- Holds two upright thrusters apart and in line, above the base plate of an underwater vehicle.
- Datum: the plate's top face, midway between the thrusters.
- Thrusters: smooth cans 50 mm across, axes 51.5 mm ahead of and behind the datum.
- Each can is tied to this part by its own worm-drive clip, with a band 9 x 0.6 mm centred 19 mm above the plate.
- Fixing: two 4.2 x 45 mm thread-forming screws from above, 5.5 mm ahead and behind. They pass through the 8 mm plate and need 12 mm of grip in a plastic part under it.
- Tie rods of 3 mm run beside the cans, 25 mm off the line of the axes.
- Load: 20 N sideways from each can in a knock. Thrust is taken elsewhere.
- Under water, fresh or salt; 100 pieces a year.

Height follows from the screws: 45 mm less 8 mm of plate and 12 mm of grip leaves 25 mm. That also covers the clips, whose bands end 23.5 mm up.

The part is a bar 22 mm wide with a seat of 25 mm radius at each end, so a can beds on it and cannot swing. At this width it stays more than 12 mm clear of the tie rods.

Each band has to pass behind its seat. A slot 6.5 mm wide, open at the top and 12 mm deep, lets it through and leaves 9 mm of material between band and can at the middle. Between the slots stands a solid block of 22 x 22 mm with both screw holes.

Acetal is stiff enough for 20 N, does not corrode and does not scratch the cans. All cuts run straight down, so it is milled from plate.

CAD program (CadQuery, mm):

```python
"""Yoke."""

import cadquery as cq

SIDES = (-1, 1)
CHASSIS_Z = 135
CHASSIS_T = 8
CHASSIS_TOP = CHASSIS_Z + CHASSIS_T
YOKE_H, YOKE_SCREW_X = 25, (12, 23)
LIFT_X = (-34, 69)
CAN_D = 50
BRIDGE_W = 22
BRIDGE_BACK = 34
LIFT_BAND_Z = (116, 162)

MID_X = sum(LIFT_X) / 2
BAND_SLOT_W = 6.5
BAND_SLOTS = [(s * (LIFT_X[1] - MID_X - BRIDGE_BACK - BAND_SLOT_W / 2), 0) for s in SIDES]
YOKE_SLOT_Z = LIFT_BAND_Z[1] - CHASSIS_TOP - 6
YOKE_BORES = [(x - MID_X, 0) for x in YOKE_SCREW_X]


def between_cans(seat=CAN_D / 2):
    """The plan of a bar with a seat for a lift thruster at each end."""
    return (
        cq.Sketch()
        .rect(LIFT_X[1] - LIFT_X[0], BRIDGE_W)
        .push([(x - MID_X, 0) for x in LIFT_X])
        .circle(seat, mode="s")
        .reset()
    )


def make_yoke():
    return (
        cq.Workplane("XY")
        .placeSketch(between_cans())
        .extrude(YOKE_H)
        .faces(">Z")
        .workplane(origin=(0, 0, YOKE_H))
        .pushPoints(BAND_SLOTS)
        .rect(BAND_SLOT_W, 2 * BRIDGE_W)
        .cutBlind(YOKE_SLOT_Z - YOKE_H)
        .faces(">Z")
        .workplane(origin=(0, 0, YOKE_H))
        .pushPoints(YOKE_BORES)
        .hole(4.5)
    )


result = make_yoke()
```
